Each drive wheel of our indoor robot moves up and down on a pair of vertical posts. Please design the post; with two wheels that makes 800 a year.

It stands between two flat plates 178 mm apart and is held by one M6 screw through each. The wheel's carrier runs on it in a linear ball bush, for which there is room up to 22 mm across. At rest the 57 mm bush spans 14 to 71 mm above the lower plate, and it travels 12 mm down and 8 mm up. A spring with a 21.6 mm bore surrounds the post above the carrier.

The worst load is 400 N upward at the tyre, 45 mm to the side of the posts, shared by both. Dust gets in, and nobody will regrease it often.

Balls running on the post need a hard, ground surface, so I buy hardened shaft by the metre and leave its outside alone. Only the ends are worked: faced to 178 mm, chamfered 0.5 mm and tapped M6, 12 mm deep, in the soft core. A film of oil keeps rust off.

A 12 mm shaft suits a stock long bush of 21 mm outside and leaves 3 mm of wall round the M6 thread. The load makes 400 × 45 / 2 = 9 N m per post. With both ends taken as hinged, 9,000 / 178 = 51 N acts at each end. At full droop that bends the shaft with 6 N m just above the bush, or 36 MPa.

The square ends set the distance between the plates. The screws are tightened with the carrier in place, so the clearance in the plates' holes lets the pair settle parallel.

The model, in CadQuery:

```python
"""Guide post. Ground shaft; its screws are tightened with the carrier on it, which sets the pair parallel."""

import cadquery as cq

PITCH = {3: 0.5, 4: 0.7, 5: 0.8, 6: 1}  # metric coarse
POST_L = 178
GUIDE_D = 12


def tap_drill(d, depth):
    """Diameter and depth of the hole under a blind thread."""
    return d - PITCH[d], depth + 4 * PITCH[d]


def tap(d, depth):
    """Blind thread, with the drill's hole below it."""
    drill_d, drill_depth = tap_drill(d, depth)
    return (
        cq.Workplane("XZ")
        .polyline([
            (0, 0),
            (d / 2, 0),
            (d / 2, -depth),
            (drill_d / 2, -depth),
            (drill_d / 2, -drill_depth),
            (0, -drill_depth - 0.3 * drill_d),
        ])
        .close()
        .revolve(360, (0, 0, 0), (0, 1, 0))
    )


POST_THREAD = 12

thread = tap(6, POST_THREAD)

result = (
    cq.Workplane("XY")
    .circle(GUIDE_D / 2)
    .extrude(POST_L)
    .faces("<Z or >Z")
    .edges()
    .chamfer(0.5)
    .cut(thread.mirror("XY"))
    .cut(thread.translate((0, 0, POST_L)))
)
```
